Needed: the axle for a link hinge in a small manipulator, six for the one machine made each year.

Measured from the hinge's mid-plane, a 15 mm thick tongue with an 8 mm H7 bore sits in the middle. Loose spacers fill 7.5 to 11.5 mm on each side. The inner rings of two 608 bearings, 8 mm bore and 12.5 mm across, lie from 11.5 to 18.5 mm.

- The axle must clamp rings, spacers and tongue into one solid stack, though each ring may be 0.12 mm narrow.
- It goes in from one side, with the cheeks that hold the bearings already in place.
- Covers leave a space 19 mm across and 3.5 mm deep beyond each ring.
- Each bearing may load it with 1,200 N sideways.

A head at one end and a screw at the other clamp the stack from outside, and the pin still goes in from one side. The head is 12 mm across, so it presses only on the 12.5 mm inner ring. At 3 mm thick it leaves 0.5 mm under the cover. Two flats, 10 mm apart, hold it while the screw is tightened.

The far end takes an M4 with a washer. The shank stops 0.5 mm inside the outer face of the ring, so the washer still clamps the ring when both bearings are 0.12 mm narrow.

At 1,200 N, with the bearing's centre 7.5 mm from the tongue, the pin bends with 9,000 N mm. The screw's core hole just reaches that section, and the stress is about 185 MPa. I turn it from 42CrMo4 and grind the shank to 7.99 mm to slide in the H7 bore.

CAD program (CadQuery, mm):

```python
"""Joint pin."""

import cadquery as cq

PITCH = {2.5: 0.45, 3: 0.5, 4: 0.7, 5: 0.8, 6: 1, 12: 1, 16: 1.5}
CORE = {2.5: 2.05, 3: 2.5, 4: 3.3, 5: 4.2, 6: 5, 16: 14.5}
END_GAP = 0.5  # a shaft ends so far inside its bearing that the washer clamps the ring, though rings run 0.12 narrow
LEAD_IN = 0.3
SLIP = 0.01  # off pins and shafts that slide into H7 bores
BAR_T = 17
CHEEK_T = 9
RING_PROUD = 1  # each outer ring stands out of its cheek and centres the cap
PIN_D, PIN_HEAD_D, PIN_HEAD_L, PIN_FLATS, PIN_THREAD = 8, 12, 3, 10, 8.5
PIN_HALF = BAR_T / 2 + CHEEK_T + RING_PROUD
PIN_END = PIN_HALF - END_GAP


def drill_depth(m, thread):
    return thread + 3 * PITCH[m]


def tapped(body, m, thread):
    """A blind thread, and the core hole under it."""
    body = body.faces(">Z").workplane().hole(m, thread)
    return body.faces(">Z").workplane().hole(CORE[m], drill_depth(m, thread))


def half_section(*points):
    """The (radius, z) outline of a round piece, for revolve."""
    return cq.Workplane("XZ").polyline(points).close()


r, head, back = (PIN_D - SLIP) / 2, PIN_HEAD_D / 2, -PIN_HALF - PIN_HEAD_L
pin = half_section(
    (0, back),
    (head, back),
    (head, -PIN_HALF),
    (r, -PIN_HALF),
    (r, PIN_END - LEAD_IN),
    (r - LEAD_IN, PIN_END),
    (0, PIN_END),
).revolve(360, (0, 0), (0, 1))
pin = tapped(pin, 4, PIN_THREAD)
flats = (
    cq.Workplane("XY", origin=(0, 0, back))
    .pushPoints([(0, s * (PIN_FLATS + 2) / 2) for s in (-1, 1)])
    .rect(PIN_HEAD_D, 2)
    .extrude(PIN_HEAD_L - 1)
)
pin = pin.cut(flats)

result = pin
```
